This piece joins a drone's arm tube to its folding hinge. Datum: the tube's axis above the pivot; x outward, z up.

- **Tube:** 25 mm outside, starts at x = 9; a level 4 mm cross pin at x = 20.
- **Fork:** cheeks 20 mm apart; 5 mm pivot at z = -13.5; stop face at x = 5, cut away between the cheeks below z = 8.5; bridge underside at z = 8.5. Round the pivot the cheeks end in eyes of 6.5 mm radius.
- **Folding:** 90° down, ending on the fork's rear wall at x = -7.5, which reaches down to z = -25. From z = -10 to z = 7 this wall is recessed to x = -10.5.
- **Latch:** a sprung 4 mm pin at x = 0 drops to z = 5.7. It can rise 2.8 mm, and the rising arm must lift it by itself.
- **Brake, each side:** disc springs 12.5 mm across and 1.6 mm high press a 2 mm friction washer on the cheek. The washer's 4.2 mm wide key must turn with the arm.
- **Wiring:** a plug of 15.6 x 8.2 mm passes from fork to tube.

It carries 25 N m either way when locked. Outdoors, in spray. We need 1,800 a year.

Downward load decides the material. 25 N m on a latch 20.6 mm above the pivot is 1,210 N, carried on about 2.1 mm of a 4 mm pin: 144 MPa. 6061-T6 yields near 276 MPa, mills well and can be anodised.

The tongue is 18.2 mm wide between the cheeks. Pockets 2.7 mm deep hold springs and washers, which stand 0.9 mm proud to meet the fork. Each pocket has a slot for the washer's key.

The tongue's top clears the bridge by 0.3 mm. Beside the latch hole it falls away by 2.8 mm over 22°, and this ramp lifts the pin as the arm rises. A heel below the pivot is the folded stop.

Between knuckle and latch a window 8.8 mm high runs right across, so the plug passes and the leads can bend freely.

The tube sits 26.5 mm deep in a sleeve of 28 mm, with a 1.5 mm slit and an M2.5 pinch screw. The cross hole keeps it from turning.

The part in FreeCAD (millimetres):

```python
"""Hinge socket."""

import math
import FreeCAD as App
import Part
from FreeCAD import Vector

ARM_D = 25
ARM_BORE = ARM_D + 0.1
LEAD_IN, SMALL_LEAD_IN, MILL_R, BLEND_R = 0.5, 0.3, 3.2, 5.2  # inside corners left by 6 and 10 mm cutters
M25_CLEAR = 2.9
PINCH_SEAT = 4.8
PIVOT_Z = -13.5
PIVOT_D = 5
EYE_ROOM = 8
FORK_FACE = 5
FORK_GAP = 20
FORK_BRIDGE = 8.5
TONGUE_W, TONGUE_TOP, KNUCKLE_R, HEEL = 18.2, 8.2, 7.2, 7.5
WINDOW_H = 8.8
WINDOW_R = 2.2
WASHER_D, WASHER_T, WASHER_PLAY, WASHER_KEY, KEY_REACH, KEY_ANGLE = 12.5, 2, 0.2, 4.2, 7, -35
DISC_FITTED = 0.8
WASHER_Y = FORK_GAP / 2 - WASHER_T
DISC_Y = WASHER_Y - 2 * DISC_FITTED
RAMP_CREST, RAMP_SPAN = 8, 22  # degrees about the pivot: a spiral of 20 degrees lifts the latch as the arm is raised
SLEEVE_D, RIB_W, RIB_Z = 28, 10, -14.5
SOCKET_END, SOCKET_SEAT, KEEL_START, KEEL_END, SOCKET_CROSS = 35.5, 9, 12, 22, 20
PINCH_Z, LUG_R, SAW_D, SAW_DEPTH = -15.8, 3.2, 40, 4
SOCKET_PINCH, SAW_Z = SOCKET_END - LUG_R, SAW_DEPTH - ARM_D / 2 - SAW_D / 2
ARM_SLIT, SAW_RUN = 1.5, 10  # the slit under the sleeve runs 22 along the bore: the pinch screw closes the sleeve on the tube, and the lugs stay apart
LATCH_HOLE = 4.1
LATCH_LIFT = 2.8
CROSS_HOLE = 4.2


def polar(r, angle):
    return r * math.cos(math.radians(angle)), r * math.sin(math.radians(angle))


def across(edges, half_width):
    """A side view in the XZ plane, extruded half_width to each side."""
    face = Part.Face(Part.Wire(edges)).translated(Vector(0, -half_width, 0))
    return face.extrude(Vector(0, 2 * half_width, 0))


def hole(point, way, d, depth, lead_in=0.0):
    """A flat-bottomed hole that runs in from point, against way, with a chamfered mouth."""
    r = d / 2
    shank = Part.makeCylinder(r, depth - lead_in, point - way * lead_in, -way)
    if not lead_in:
        return shank
    return shank.fuse(Part.makeCone(r + lead_in, r, lead_in, point, -way))


def pinch_holes(point, way):
    """Seat, clearance hole and thread for a pinch screw across a slit at point."""
    return [
        hole(point + way * RIB_W, way, PINCH_SEAT, RIB_W / 2),
        hole(point + way * (RIB_W / 2), way, M25_CLEAR, RIB_W / 2),
        hole(point, way, 2.5, RIB_W),
    ]


def about_pivot(r, angle):
    """The point of a side view at r from the pivot, angle degrees up from the arm's direction."""
    x, z = polar(r, angle)
    return Vector(x, 0, PIVOT_Z + z)


def sleeve_section(x, rib_w=RIB_W, rib_h=LUG_R - PINCH_Z):
    """A tube clamp seen along the arm: the sleeve with the rib that carries its pinch lug."""
    r, w = SLEEVE_D / 2, rib_w / 2
    # centre of the blend between rib and sleeve
    cy = w + BLEND_R
    cz = -math.sqrt((r + BLEND_R) ** 2 - cy ** 2)
    ty, tz = cy * r / (r + BLEND_R), cz * r / (r + BLEND_R)
    inward = Vector(0, -1 - cy / (r + BLEND_R), -cz / (r + BLEND_R)).normalize()
    my, mz = cy + BLEND_R * inward.y, cz + BLEND_R * inward.z
    rib = Part.makePolygon([Vector(x, -w, cz), Vector(x, -w, -rib_h), Vector(x, w, -rib_h), Vector(x, w, cz)])
    edges = [
        Part.Arc(Vector(x, ty, tz), Vector(x, 0, r), Vector(x, -ty, tz)).toShape(),
        Part.Arc(Vector(x, -ty, tz), Vector(x, -my, mz), Vector(x, -w, cz)).toShape(),
        *rib.Edges,
        Part.Arc(Vector(x, w, cz), Vector(x, my, mz), Vector(x, ty, tz)).toShape(),
    ]
    return Part.Face(Part.Wire(edges))


def keel_section(x):
    return sleeve_section(x, TONGUE_W, HEEL - PIVOT_Z)


def socket_underside():
    """What is cut from under the socket: it leaves the heel, the keel and the pinch lug."""
    heel, lug = PIVOT_Z - HEEL, SOCKET_PINCH - LUG_R
    points = [(1, -30), (lug, -30), (lug, RIB_Z), (KEEL_END, RIB_Z), (KEEL_START, heel), (1, heel), (1, -30)]
    relief = across(Part.makePolygon([Vector(x, 0, z) for x, z in points]).Edges, SLEEVE_D)
    corners = [Vector(lug, 0, RIB_Z), Vector(KEEL_END, 0, RIB_Z)]
    edges = [e for e in relief.Edges if any(e.CenterOfMass.distanceToPoint(c) < 1e-4 for c in corners)]
    return relief.makeFillet(MILL_R, edges)


def saw_cut(end, run):
    """The slit that a slitting saw leaves as it runs in from a sleeve's end."""
    r = SAW_D / 2
    x1, x2 = min(end, end + run), max(end, end + run)
    top, bottom = SAW_Z + r, SAW_Z - r
    edges = [
        Part.LineSegment(Vector(x1, 0, top), Vector(x2, 0, top)).toShape(),
        Part.Arc(Vector(x2, 0, top), Vector(x2 + r, 0, SAW_Z), Vector(x2, 0, bottom)).toShape(),
        Part.LineSegment(Vector(x2, 0, bottom), Vector(x1, 0, bottom)).toShape(),
        Part.Arc(Vector(x1, 0, bottom), Vector(x1 - r, 0, SAW_Z), Vector(x1, 0, top)).toShape(),
    ]
    return across(edges, ARM_SLIT / 2)


def tongue():
    """The tongue: a knuckle round the pivot, and above the leads a beak with the latch's ramp, whose top swings under the fork's bridge."""
    heel, swing, saddle = PIVOT_Z - HEEL, TONGUE_TOP - PIVOT_Z, PIVOT_Z + KNUCKLE_R
    ramp = [about_pivot(swing - part * LATCH_LIFT, 90 + RAMP_CREST + part * RAMP_SPAN) for part in (0, 0.5, 1)]
    knuckle = [about_pivot(KNUCKLE_R, 90 + part * 169) for part in (0, 0.5, 1)]
    lower = Part.makePolygon([
        knuckle[2],
        Vector(1, 0, heel),
        Vector(FORK_FACE, 0, heel),
        Vector(FORK_FACE, 0, saddle),
        knuckle[0],
    ])
    crest = [about_pivot(swing, 90 + part * RAMP_CREST) for part in (0, 0.5)]
    upper = Part.makePolygon([
        ramp[2],
        Vector(ramp[2].x, 0, saddle + WINDOW_H),
        Vector(FORK_FACE, 0, saddle + WINDOW_H),
        Vector(FORK_FACE, 0, TONGUE_TOP),
        crest[0],
    ])
    return [
        across([Part.Arc(*knuckle).toShape()] + lower.Edges, TONGUE_W / 2),
        across([Part.Arc(*crest, ramp[0]).toShape(), Part.Arc(*ramp).toShape()] + upper.Edges, TONGUE_W / 2),
    ]


def socket_window():
    width, depth = TONGUE_W + 2 * WINDOW_R + 0.2, SOCKET_SEAT - FORK_FACE
    opening = Part.makeBox(depth, width, WINDOW_H, Vector(FORK_FACE, -width / 2, PIVOT_Z + KNUCKLE_R))
    return opening.makeFillet(WINDOW_R, [e for e in opening.Edges if abs(e.Length - depth) < 1e-4])


def washer_outline(y, play=0.0):
    """A friction washer with the key that turns it with the arm, or its pocket, at y across the arm."""
    r, k = (WASHER_D + play) / 2, (WASHER_KEY + play) / 2
    root = math.sqrt(r ** 2 - k ** 2)
    edges = [
        Part.Arc(Vector(root, 0, k), Vector(-r, 0, 0), Vector(root, 0, -k)).toShape(),
        Part.LineSegment(Vector(root, 0, -k), Vector(KEY_REACH, 0, -k)).toShape(),
        Part.Arc(Vector(KEY_REACH, 0, -k), Vector(KEY_REACH + k, 0, 0), Vector(KEY_REACH, 0, k)).toShape(),
        Part.LineSegment(Vector(KEY_REACH, 0, k), Vector(root, 0, k)).toShape(),
    ]
    outline = Part.Face(Part.Wire(edges))
    outline.rotate(Vector(0, 0, 0), Vector(0, -1, 0), KEY_ANGLE)
    outline.translate(Vector(0, y, PIVOT_Z))
    return outline


keel = keel_section(FORK_FACE).extrude(Vector(KEEL_END - FORK_FACE, 0, 0))
sleeve = sleeve_section(KEEL_END).extrude(Vector(SOCKET_END - KEEL_END, 0, 0))
socket = keel.fuse(sleeve).removeSplitter()
socket = socket.cut(socket_underside())
socket = socket.multiFuse(tongue()).removeSplitter()
socket = socket.cut(hole(Vector(SOCKET_END, 0, 0), Vector(1, 0, 0), ARM_BORE, SOCKET_END - SOCKET_SEAT, LEAD_IN))
socket = socket.cut(socket_window())
for side in (-1, 1):
    way = Vector(0, side, 0)
    socket = socket.cut(hole(Vector(0, side * SLEEVE_D / 2, PIVOT_Z), way, 2 * EYE_ROOM, (SLEEVE_D - TONGUE_W) / 2))
    socket = socket.cut(washer_outline(side * DISC_Y, WASHER_PLAY).extrude(way * SLEEVE_D))
    socket = socket.cut(hole(Vector(0, side * DISC_Y, PIVOT_Z), way, PIVOT_D, DISC_Y, SMALL_LEAD_IN))
socket = socket.cut(hole(Vector(0, 0, FORK_BRIDGE), Vector(0, 0, 1), LATCH_HOLE, FORK_BRIDGE))
socket = socket.cut(hole(Vector(SOCKET_CROSS, SLEEVE_D, 0), Vector(0, 1, 0), CROSS_HOLE, 2 * SLEEVE_D))
for cutter in pinch_holes(Vector(SOCKET_PINCH, 0, PINCH_Z), Vector(0, 1, 0)):
    socket = socket.cut(cutter)
socket = socket.cut(saw_cut(SOCKET_END, -SAW_RUN))

result = socket.removeSplitter()
Part.show(result)
```
